At the end of each exoskeleton arm the load hangs on a frame that surrounds the wearer's fist without touching it. Datum: the inboard face of the wrist's sensor box, its mid-height, and the wrist pin.

- Box: M4 threads 24 mm ahead of the pin, 15 above and below; and 67 ahead, 12 above and below. The box ends 75 ahead.
- A force sensor, 28 mm across, stands out of the box face 38 ahead.
- The hand holds an upright post, 26 × 29 mm, 66 inboard and 80 ahead. Leave 25 mm round it for fingers.
- The post's carrier is bolted to the force sensor. It stands 12 to 17 mm inboard, 29 to 92 ahead, passes under the post 36 mm below mid-height and mustn't be touched.
- Tools at the front: centred in a 32 mm hole, four M4 on a 44 mm circle. Hooks with 10 mm shanks, close to the box.
- 18 kg in any direction.

A strip bent twice into a U goes round the fist and leaves top and bottom open for the post. I cut it from 5 mm 5052, which bends well at an inside radius of 6.5 mm.

The frame is 116 mm wide and its front lies 130 mm ahead, which leaves 30 mm or more for the fingers. The post's carrier stands inside the U, 7 mm from the outer wall; at 66 mm high the frame ends 3 mm above the carrier's lower arm.

The outer wall bolts to the box and has a 30 mm hole, so the force sensor passes through untouched. Two 11 mm hook holes sit ahead of the box. They make the weakest section: a forward pull of 177 N at the tool hole, 55 mm aside, bends 44 × 5 mm of metal to 54 MPa. The alloy yields near 190.

The hook holes lie 106 mm ahead of the pin, to keep clear of the post's carrier. A hook's M10 nut inside the wall is 8.4 mm thick where the carrier leaves room for 7, and its corners reach 8.9 mm back. With the holes at 97 it would overlap the carrier by 4 mm and press on the force sensor, and the arm would take that for the hand's push; at 106 it stays 5 mm ahead of the carrier. The holes' edges lie 7 mm from the bend, so they are drilled after bending: cut in the flat strip, they would be drawn oval.

The front wall has the 32 mm hole and four M4 threads. The free inner wall ends in a wide curve and has a second 32 mm hole.

The model, in build123d:

```python
"""Grip frame. Open frame that takes the load; drawn about the middle of its height, for the left arm.

The origin lies on the wrist pin's axis, 24 mm outboard of the box's inboard face. -z is forward, -y up and -x inboard, so DOWN points forward here and BACK points down.
"""

import math
from build123d import *

KNEE_BEND = 17  # the ankle joint lies beside the heel, so the shank leans when the wearer stands straight
RANGE = {"shoulder": (-50, 180), "abduction": (-10, 147), "swivel": (-30, 30), "elbow": (0, 120), "wrist": (-30, 30),
         "hip abduction": (-5, 30), "hip rotation": (-20, 20), "hip": (-20, 110), "knee": (KNEE_BEND, 120), "ankle": (-35, 20), "ankle roll": (-15, 15)}
CLEARANCE = {2: 2.4, 2.5: 2.9, 3: 3.4, 4: 4.5, 5: 5.5, 6: 6.6, 8: 9}
COUNTERBORE = {3: 6.5, 4: 7.5, 5: 10, 6: 10.5}
COUNTERSUNK = 2.24  # ISO 10642: head over thread
UP = (0, 0, 1)
DOWN = (0, 0, -1)
OUT = (1, 0, 0)
IN = (-1, 0, 0)
BACK = (0, 1, 0)
NOSE = 11  # from a pin to the flat that ends its travel
BOX_X = 24
WRIST_NOSE = 14
GRIP_W, GRIP_H, GRIP_WALL, GRIP_FRONT, GRIP_MID, GRIP_EAR, GRIP_HOLE, TOOL_PCD, GRIP_BEND = 116, 66, 5, -130, 5, -42, 32, 44, 6.5
FORCE_D = 28
FORCE_Z = -38
GRIP_SCREWS, HOOK_HOLE, HOOK_HOLES = ((12, -67), (15, -24)), 11, (14, -106)  # a hook in the outer wall hangs nearly in line with the wrist
HANGING = (Align.CENTER, Align.CENTER, Align.MAX)


def side_at(x):
    """Sketch plane in y and z; it extrudes outward."""
    return Plane.YZ.offset(x)


def back_at(y):
    """Sketch plane in x and z; it extrudes toward -y, which is upward here."""
    return Plane.XZ.offset(-y)


def polar(r, angle):
    return r * math.cos(math.radians(angle)), r * math.sin(math.radians(angle))


def at(way, *points):
    """Places whose z axis points along way."""
    return [Plane(p, x_dir=BACK if way[0] else OUT, z_dir=way).location for p in points]


def circle_of(count, pcd, z, way=UP, start=90):
    return at(way, *[(*polar(pcd / 2, start + 360 * k / count), z) for k in range(count)])


def moved(frame, places):
    return [frame * place for place in places]


def both(points):
    """Each point and its twin at minus its first coordinate."""
    return [(sign * p[0], *p[1:]) for p in points for sign in (1, -1)]


def reach(half_width, angle, nose=NOSE):
    """How far from its pin the corner of a flat nose reaches at that angle."""
    return half_width * math.sin(math.radians(angle)) + nose * math.cos(math.radians(angle))


def course(corners, closed=False):
    """Straights and arcs through corners (x, y) or (x, y, radius): each run has a start, a heading, a length and a curvature."""
    points, runs = [Vector(*c[:2]) for c in corners], []
    legs = [b - a for a, b in zip(points, points[1:] + points[:closed])]
    headings = [math.atan2(leg.Y, leg.X) for leg in legs]
    turns = [(headings[k % len(legs)] - headings[k - 1] + math.pi) % math.tau - math.pi for k in range(len(points))]
    cuts = [c[2] * math.tan(abs(turn) / 2) if len(c) > 2 else 0 for c, turn in zip(corners, turns)]
    for k, leg in enumerate(legs):
        n = (k + 1) % len(points)
        if (length := leg.length - cuts[k] - cuts[n]) > 1e-6:
            runs.append((points[k] + leg.normalized() * cuts[k], headings[k], length, 0))
        if cuts[n] > 1e-6:
            runs.append((points[n] - leg.normalized() * cuts[n], headings[k], abs(turns[n]) * corners[n][2], math.copysign(1 / corners[n][2], turns[n])))
    return runs


def along(run, s, aside=0):
    """The point s along a run and so far to its left."""
    start, heading, _, bend = run
    left = lambda a: Vector(-math.sin(a), math.cos(a))
    point = start + (left(heading) - left(heading + bend * s)) / bend if bend else start + Vector(math.cos(heading), math.sin(heading)) * s
    return point + left(heading + bend * s) * aside


def edges_of(runs, aside=0):
    return [Edge.make_three_point_arc(*(along(r, r[2] * f, aside) for f in (0, 0.5, 1))) if r[3] else Edge.make_line(along(r, 0, aside), along(r, r[2], aside)) for r in runs]


def facing_up(face):
    return face if face.normal_at().Z > 0 else -face


def span(u0, u1, v0, v1, radius=0, mode=Mode.ADD):
    """A rectangle between two pairs of coordinates."""
    add(facing_up(Face(Wire(edges_of(course([(u0, v0, radius), (u1, v0, radius), (u1, v1, radius), (u0, v1, radius)], closed=True))))), mode=mode)


def ribbon(runs, near, far, mode=Mode.ADD):
    """The edge view of a strip, from near to far on the left of its runs."""
    ends = [Edge.make_line(along(run, s, near), along(run, s, far)) for run, s in ((runs[0], 0), (runs[-1], runs[-1][2]))]
    add(facing_up(Face(Wire([*edges_of(runs, near), ends[1], *edges_of(runs, far), ends[0]]))), mode=mode)


def drill(d, depth, places):
    with Locations(*places):
        Cylinder(d / 2, depth, align=HANGING, mode=Mode.SUBTRACT)


def countersink(d, across, places):
    with Locations(*places):
        Cone(d / 2, across / 2, (across - d) / 2, align=HANGING, mode=Mode.SUBTRACT)


def screw_holes(m, depth, places, counterbore=0, countersunk=False):
    drill(CLEARANCE[m], depth, places)
    if counterbore:
        drill(COUNTERBORE[m], counterbore, places)
    if countersunk:
        countersink(CLEARANCE[m], COUNTERSUNK * m + 0.06, places)


BOX_REAR = -reach(WRIST_NOSE, RANGE["wrist"][1])


def grip_screws(x):
    return at(IN, *[(x, GRIP_MID + y, z) for y, z in both(GRIP_SCREWS)])


GRIP_X = -BOX_X - GRIP_W / 2

outer, inner, bend = -BOX_X, -BOX_X - GRIP_W, GRIP_BEND + GRIP_WALL
with BuildPart() as frame:
    with BuildSketch(back_at(GRIP_H / 2)):
        ribbon(course([(outer, BOX_REAR), (outer, GRIP_FRONT, bend), (inner, GRIP_FRONT, bend), (inner, GRIP_EAR)]), -GRIP_WALL, 0)
    extrude(amount=GRIP_H)
    for x, end, radius in ((inner, GRIP_EAR, 24), (outer - GRIP_WALL, BOX_REAR, 8)):  # the ends of both walls are rounded
        with BuildSketch(side_at(x)):
            span(-GRIP_H, GRIP_H, end - radius, end + 1)
            span(-GRIP_H / 2, GRIP_H / 2, GRIP_FRONT, end, radius, mode=Mode.SUBTRACT)
        extrude(amount=GRIP_WALL, mode=Mode.SUBTRACT)
    drill(GRIP_HOLE, GRIP_WALL, at(DOWN, (GRIP_X, 0, GRIP_FRONT)) + at(IN, (inner, 0, GRIP_EAR - 28)))
    drill(FORCE_D + 2, GRIP_WALL, at(OUT, (outer, 0, FORCE_Z)))
    drill(HOOK_HOLE, GRIP_WALL, at(OUT, *[(outer, y, z) for y, z in both([HOOK_HOLES])]))  # after bending; a hook's nut passes ahead of the post's carrier
    drill(4, GRIP_WALL, moved(Pos(GRIP_X, 0, 0), circle_of(4, TOOL_PCD, GRIP_FRONT, DOWN, start=45)))  # M4, for a hook or tool
    screw_holes(4, GRIP_WALL, moved(Pos(0, -GRIP_MID, 0), grip_screws(outer - GRIP_WALL)))

result = frame.part
```
